A shielded data jack grips its cable between fixed teeth and this sliding support, which also picks up the cable's screen. Datum: the jack's axis at its front; x rearward, z from the teeth toward the support.

1. Cable: 6 to 8 mm across. Tooth tips at z -2.25, x 30.7, 32.5 and 34.3.
2. Guide: two grooves in a metal cover, x 26.4 to 27.4, reaching out to y ±4.6 at z 3.55; each wall comes in by 0.05 mm toward z 9.2. Stops at z 4.05 and 9.2. The way out to the rear is a notch 7.4 mm wide at z 3.55, narrowing to 6.1 mm at z 7.85.
3. Travel: 2.25 mm.
4. A spring 2 mm wide at its tip presses from below near x 33 with 1 to 5 N. It needs a free way 5 mm wide between the grooves.
5. A cable tie pulls the support toward the teeth, between x 31.2 and 35.2, and must not slip off the end.
6. The part must conduct from screen to spring. 500,000 are needed a year.

The support has to conduct, slide and take the tie's pull, so I cast it in zinc and plate it with nickel. A two-part die is enough.

Its seat has a 4 mm radius, to suit the largest cable, and lies at z 3.55 in the home position. With the teeth at -2.25 that leaves 5.8 mm; after 2.25 mm of travel it leaves 8.05 mm. The wall under the seat is 0.65 mm thick, and the trough is 5.6 mm wide, so it passes through the notch at both ends of travel.

The foot is 0.8 mm thick, with two legs out to y ±4.5. Their shoulders meet the upper stop at z 4.05. Their soles sit at 6.95, exactly 2.25 mm from the lower stop. The legs stand 5.4 mm apart and let the spring through.

A flange at x 35.2 stands 0.5 mm proud of the trough and keeps the tie on.

CAD program (CadQuery, mm):

```python
"""Cable saddle."""

import cadquery as cq

LENGTH = 36
AXIS_Z = 10
WALL = 0.8
ROOF_Z = AXIS_Z - WALL
CABLE_R = 4
SADDLE_Z, SADDLE_Y, SADDLE_FLANGE_R = (3.55, 4.2), 2.8, 4.7
CLAMP_TRAVEL = 2.25
FOOT_X, FOOT_Y, FOOT_Z = (26.5, 27.3), (2.7, 4.5), (4.05, ROOF_Z - CLAMP_TRAVEL)


def neck(x0, x1, radius, half_width, floor, rounding=0):
    """A round about the cable from x0 to x1, cut to a width and a floor."""
    body = (
        cq.Workplane("XZ")
        .polyline([(x0, 0), (x1, 0), (x1, radius), (x0, radius)])
        .close()
        .revolve(360, (0, 0, 0), (1, 0, 0))
    )
    if rounding:
        body = body.edges("%CIRCLE").fillet(rounding)
    bounds = (
        cq.Workplane("XY", origin=(0, 0, floor))
        .box(LENGTH + 1, 2 * half_width, AXIS_Z - floor, centered=(False, True, False))
    )
    return body.intersect(bounds)


# it slides toward the fixed teeth: the spring lays it on the cable, and the cable tie draws it tight
(bore, back), end = SADDLE_Z, LENGTH - 0.1
saddle = neck(FOOT_X[0], end - 0.2, back, SADDLE_Y, 2)
saddle = saddle.union(neck(end - 0.7, end, SADDLE_FLANGE_R, SADDLE_Y + 0.5, 2.45, 0.3))

# a foot of two legs, which slides in the cover's grooves
(inner, outer), (top, sole) = FOOT_Y, FOOT_Z
leg = (
    cq.Workplane("YZ", origin=(FOOT_X[0], 0, 0))
    .polyline([
        (0, 2), (SADDLE_Y, 2), (SADDLE_Y + WALL, top), (outer, top),
        (outer, sole), (inner, sole), (inner - 0.1, back), (0, back),
    ])
    .close()
    .extrude(FOOT_X[1] - FOOT_X[0])
    .edges(cq.selectors.NearestToPointSelector((sum(FOOT_X) / 2, inner - 0.1, back)))
    .fillet(0.4)
)
saddle = saddle.union(leg.add(leg.mirror("XZ")))

cable = (
    cq.Workplane("YZ", origin=(LENGTH / 2, 0, bore - CABLE_R))
    .circle(CABLE_R)
    .extrude(LENGTH)
)
result = saddle.cut(cable)
```
